This cap closes the rear of a grinding spindle's cartridge, keeping grease in and dust out while the shaft turns at 2850 rpm. All measured from the rear face of the cartridge's 90 mm sleeve: the sleeve is threaded M76x1.5 inside for 10 mm, the shaft is 35 mm in diameter up to 8 mm inside that face and 30 mm from there on, a 52 mm locknut on it ends 9 mm inside, the rear bearing's outer ring ends 18 mm inside and must stay free to move, and a 55 mm coupling hub begins 12 mm behind. The whole cartridge is drawn out forwards through a 90 mm bore with the cap in place, and 300 are built a year.

A rubbing seal would add heat at 2850 rpm, so the cap seals by a narrow gap. Its 30.6 mm hole leaves 0.3 mm round the shaft over a length of 16 mm.

It is turned from C45 and screws into the sleeve, which needs no room for screws in a rim only 7 mm thick. The thread is 4 mm long, and an undercut of 73.5 mm behind it lets the flange seat on the sleeve's face. The cap ends 11 mm short of the bearing, whose outer ring stays free.

The flange is 84 mm across, so it follows the sleeve through the 90 mm bore. At 9 mm thick it stays 3 mm from the coupling. Two 6.5 mm holes, 60 mm apart, take a pin spanner.

The cap reaches only 7 mm into the sleeve. At 8 mm its inner face would be level with the shaft's 35 mm shoulder, and the two would rub. The 1 mm between them costs as much thread and narrow gap.

The part in FreeCAD (millimetres):

```python
"""Tail cap. z runs to the rear along the shaft; the sleeve's rear face is at z = 395."""

import FreeCAD as App
import Part
from FreeCAD import Vector


def rod(d, start, end, x=0):
    return Part.makeCylinder(d / 2, end - start, Vector(x, 0, start))


inner_face = 388  # 1 mm clear of the shaft's 35 mm shoulder
chamfer = 0.8
lead_in = Part.makeCone(76 / 2 - chamfer, 76 / 2, chamfer, Vector(0, 0, inner_face))
piece = lead_in.multiFuse([
    rod(76, inner_face + chamfer, 392),
    rod(73.5, 392, 395),
    rod(84, 395, 404),
]).removeSplitter()

piece = piece.cut(rod(30.6, 386, 405))
for x in (30, -30):
    piece = piece.cut(rod(6.5, 399, 405, x))

result = piece
Part.show(result)
```
